For the lift of a heavy carrier we need an arm plate, used in pairs with 52 mm between them. It is welded to a turned tube of 110 diameter, which is the datum. A pin of 50 lies 360 from the tube's axis; a second pin of 50 lies 110 from it, 93 degrees clockwise from the first.

Per pair, the far pin carries 80 kN along the arm and 21 kN across it. The near pin carries up to 180 kN from a push rod. Both loads turn the arm the same way, and a cylinder holds against them through the tube. The arm swings 30 degrees, and passes through a slot 52 wide, which crosses it 110 to 140 from the tube's axis.

Both pins are held by our standard keeper: a 30 x 90 plate whose edge enters the pin by 6, with two M10 screws 60 apart. Put it on the side toward the tube.

The welded assembly will not fit a boring machine. Yearly need: 48.

Arm and lever are one plate, which fixes the angle between the two pins before welding. It is flame-cut from 40 mm S355, which leaves 6 at each side in the slot.

The outline is a taut belt round three bosses: radius 70 at the tube, 48 at the far pin and 40 at the near one. The near eye is the tightest. It takes 90 kN per arm on 2 x 15 x 40 mm, or 75 MPa. The far eye has 23 mm of metal beside the bore.

All bores are made before welding, and mandrels through both arms then hold them in line. The tube's bore is 110.2, so the plate slides on. Both pin bores have a 1 mm lead-in on both faces.

Each pin has two M10 keeper holes, 34 from its axis and 30 to either side. The hole pattern is the same in every plate, so one piece serves as the inner or outer arm on both sides.

The welds to the tube carry the moments of both pins: 180 x 110 + 21 x 360, or 27.4 kNm per pair. With a fillet of 5 on each face, 3.5 at the throat, each arm would have 2 x 346 x 3.5 mm at a radius of 55. Its 13.7 kNm would put 103 MPa on that. The rod's 90 kN and the far pin's 40 would add 54 at most, which makes 157. About 240 is allowed with a load factor of 1.5, or 160 for these working loads, so that weld would hold with almost nothing to spare.

The near pin's keeper ends only 6 from the tube, so a larger fillet would lie under it. The tube's bore therefore has a bevel of 8 at 45 degrees on both faces, and both are welded full. With 2 taken off for the root, the throat is 6, and the same loads put 60 and 31 MPa on it, or 91 of the 160. The weld reaches 2 under the keeper's edge, and must be ground flush there before the keeper is fitted. It still cools fast on 40 mm plate and can crack, so plate and tube must be preheated to about 120 °C.

The model, in FreeCAD:

```python
"""Swing arm."""

from math import acos, atan2, cos, degrees, hypot, radians, sin
import FreeCAD as App
import Part
from FreeCAD import Vector


def polar(radius, angle, about=(0, 0)):
    return about[0] + radius * cos(radians(angle)), about[1] + radius * sin(radians(angle))


SIDES = (1, -1)  # right, left
LEAD = 1
ARM, ARM_ANGLE, LEVER, LIFT_ANGLE = 360, 18, 110, 30
PLATE = 40
TUBE_D = 110
WELD_BEVEL = 8  # round the tube, on both faces; welded full, and ground flush under the near pin's keeper
RING_R = 70
EYE_R = 40
BOSS_R = 48
LINK_PIN_D = 50
KEEPER = (30, 90, 8)
KEEPER_BITE = 6
KEEPER_PITCH = 60
LEAN = LIFT_ANGLE / 2


def belt(*circles):
    """The outline of a taut belt round circles (x, y, r), given anticlockwise."""
    pairs = list(zip(circles, circles[1:] + circles[:1]))
    normals = [degrees(atan2(b[1] - a[1], b[0] - a[0]) - acos((a[2] - b[2]) / hypot(b[0] - a[0], b[1] - a[1]))) for a, b in pairs]
    edges = []
    for k, (a, b) in enumerate(pairs):
        start, sweep = normals[k - 1], (normals[k] - normals[k - 1]) % 360
        points = [Vector(*polar(a[2], start + sweep * t, a), 0) for t in (0, 0.5, 1)]
        edges.append(Part.Arc(*points).toShape())
        edges.append(Part.LineSegment(points[2], Vector(*polar(b[2], normals[k], b), 0)).toShape())
    return Part.Face(Part.Wire(edges))


def holes(diameter, points):
    """Cutters for round holes through the plate."""
    return [Part.makeCylinder(diameter / 2, PLATE + 2, Vector(x, y, -PLATE / 2 - 1)) for x, y in points]


def lead_in(part, diameter):
    """Chamfers both mouths of the bores of that size."""
    mouths = [e for e in part.Edges if isinstance(e.Curve, Part.Circle) and abs(e.Curve.Radius - diameter / 2) < 0.001]
    return part.makeChamfer(LEAD, mouths)


def keeper_centre(pin):
    return pin / 2 - KEEPER_BITE + KEEPER[0] / 2


def keeper_holes(centre, pin, angle):
    """The two screws of a keeper that lies from the pin toward that angle."""
    return [polar(KEEPER_PITCH / 2, angle + 90 * k, polar(keeper_centre(pin), angle, centre)) for k in SIDES]


def bored_plate(shape, bores, keepers=()):
    """A link plate: bores (diameter, centre) for pins, bushes and tubes, and M10 holes for keepers."""
    plate = shape.translated(Vector(0, 0, -PLATE / 2)).extrude(Vector(0, 0, PLATE))
    cutters = []
    for diameter, centre in bores:
        cutters += holes(diameter, [centre])
    for pair in keepers:
        cutters += holes(10, pair)
    plate = plate.cut(cutters)
    for diameter in {d for d, _ in bores}:
        plate = lead_in(plate, diameter)
    return plate


TUBE_SEAT = (TUBE_D + 0.2, (0, 0))

end, tip = (ARM, 0), polar(LEVER, LEAN - 90 - ARM_ANGLE)
shape = belt((0, 0, RING_R), (*tip, EYE_R), (*end, BOSS_R))
keepers = [keeper_holes(end, LINK_PIN_D, 180), keeper_holes(tip, LINK_PIN_D, 90 + LEAN - ARM_ANGLE)]

plate = bored_plate(shape, [TUBE_SEAT, (LINK_PIN_D, end), (LINK_PIN_D, tip)], keepers)

bevels = [
    Part.makeCone(TUBE_D / 2 + WELD_BEVEL, TUBE_D / 2, WELD_BEVEL, Vector(0, 0, k * PLATE / 2), Vector(0, 0, -k))
    for k in (1, -1)
]
arm = plate.cut(bevels)

result = arm
Part.show(result)
```
